Please design the wall that stands on each side of the battery in a lifting AGV. It holds up the rear of the power tray and carries a cable socket. One design must serve both sides, turned end for end; we need 600 a year.

Heights are from the base plate's top, lengths from the bulkhead's rear face, widths from the vehicle's centre plane. Base plate and bulkhead are 6 mm steel, and the bulkhead is 179 high. 1 mm above it, on shimmed corner pads, lies the lift's aluminium base plate, at heights 180 to 195 and out to width 198. Its rear edge is flush with the bulkhead's rear face, and it is lowered onto dowels after the welding. The battery is 280 wide and slides out rearward. The tray's underside is at 195. Its 5 mm holes for M4 screws are at lengths 26.5 and 120.5, width 162. Tray and units weigh about 3 kg.

The socket sits on the outer face, with two M4 screws at height 162. Seen from outside, they are 20 and 38 right of the point midway between the tray holes. A swivelling caster limits the width to 165 below height 60; above that it is 180. Indoors, dry.

The tray needs a ledge at height 195 and the battery needs a smooth flank, so one bend does both jobs. I fold 4 mm S235 into an upright 147 long with a 29 mm flange turned outward at the top, away from the battery's path. The upright's inner face is at width 143, 3 mm clear of the battery.

A straight end has no gap to the lift's base plate at heights 180 to 195, so a wall that leans slightly forward after welding keeps that plate off its dowels. Upright and flange are therefore cut back 2 mm from height 175 up, at both ends because either may face the bulkhead. That leaves them 143 long there.

Steel lets the wall be welded to the base plate and the bulkhead. The 4 mm thickness gives M4 threads more than five turns, so tray and socket need no loose nuts. The tray's 5 mm holes take up what the welding moves.

The tray holes are symmetrical about the wall's middle, and the socket threads keep to one hand seen from outside. The same piece therefore fits both sides. A 96 × 87 window with R15 corners takes out about 0.26 kg and leaves 30 mm of wall at each end. The blank is laser-cut, folded to a 4 mm inside radius and tapped.

The part in build123d (millimetres):

```python
"""Bay wall.

x runs outward from the upright's inner face, y up from the base plate's top, and z along the wall from its middle, to the left as seen from outside.
Constants ending in _Z or _TOP are heights above the floor, where the base plate's top is at 33.
"""

from math import acos, cos, tan
from build123d import *

PLATE_T = 6
BASE_Z = 27
BASE_TOP = BASE_Z + PLATE_T
WINDOW_Z = 112
WINDOW_H = 96
WINDOW_R = 15
BAY_Y, BAY_L, BAY_T, BAY_FLANGE, BAY_SCREW_Y, BAY_SCREW_PITCH = 143, 147, 4, 29, 162, 94
BAY_RELIEF, BAY_RELIEF_Z = 2, 208  # both ends stand back from here up, clear of the lift's base plate
LIFT_Z = 213
LIFT_T = 15
LIFT_TOP = LIFT_Z + LIFT_T
COUPLER_Z = 195
COUPLER_SCREWS = ((20, 0), (38, 0))
BAY_FOLD = [(BAY_FLANGE, LIFT_TOP - BASE_TOP), (0, LIFT_TOP - BASE_TOP), (0, 0)]


def edge_through(a, b, c):
    return Edge.make_line(a, c) if (b - (a + c) / 2).length < 1e-6 else Edge.make_three_point_arc(a, b, c)


def fold_edges(points, t):
    """A folded face through these corners, with an inside radius of one thickness."""
    points = [Vector(*p) for p in points]
    edges, start = [], points[0]
    for a, b, c in zip(points, points[1:], points[2:]):
        u, v = (b - a).normalized(), (c - b).normalized()
        radius, half = 2 * t if u.cross(v).Z > 0 else t, acos(u.dot(v)) / 2
        reach = radius * tan(half)
        edges += [Edge.make_line(start, b - u * reach), Edge.make_three_point_arc(b - u * reach, b + (v - u).normalized() * radius * (1 / cos(half) - 1), b + v * reach)]
        start = b + v * reach
    return edges + [Edge.make_line(start, points[-1])]


def strip(edges, t, z=0):
    """The section of a sheet of thickness t that lies on the left of these edges."""
    other = [edge_through(*(e @ u + Vector(0, 0, t).cross(e % u) for u in (0, 0.5, 1))) for e in edges]
    ends = [Edge.make_line(edges[0] @ 0, other[0] @ 0), Edge.make_line(edges[-1] @ 1, other[-1] @ 1)]
    return level(Face(Wire(edges + other + ends)), z)


def level(face, z):
    return (face if face.normal_at().Z > 0 else -face).moved(Pos(0, 0, z))


def pierce(d, planes, reach=5):
    """Holes square to a wall."""
    with Locations(*planes):
        Cylinder(d / 2, 2 * reach, mode=Mode.SUBTRACT)


def upright(along, across):
    """On a folded piece's upright face, the one at x = 0."""
    return Plane((0, along, across), (0, 1, 0), (-1, 0, 0))


def flange(along, across, y=0):
    """On a folded piece's flange."""
    return Plane((along, y, across), (1, 0, 0), (0, 1 if y else -1, 0))


BAY_THREADS = [flange(BAY_SCREW_Y - BAY_Y, side * BAY_SCREW_PITCH / 2, LIFT_TOP - BASE_TOP) for side in (-1, 1)]
BAY_THREADS += [upright(COUPLER_Z - BASE_TOP, -x) for x, _ in COUPLER_SCREWS]

with BuildPart() as wall:
    extrude(strip(fold_edges(BAY_FOLD, BAY_T), BAY_T), BAY_L / 2, both=True)
    with BuildSketch(upright(WINDOW_Z - BASE_TOP + 10, 0)):
        RectangleRounded(WINDOW_H, BAY_L - 60, WINDOW_R)
    extrude(amount=-BAY_T, mode=Mode.SUBTRACT)
    with Locations(*[(0, BAY_RELIEF_Z - BASE_TOP, side * BAY_L / 2) for side in (-1, 1)]):
        Box(3 * BAY_FLANGE, BAY_FLANGE, 2 * BAY_RELIEF, align=(Align.CENTER, Align.MIN, Align.CENTER), mode=Mode.SUBTRACT)
    pierce(4, BAY_THREADS)

result = wall.part
```
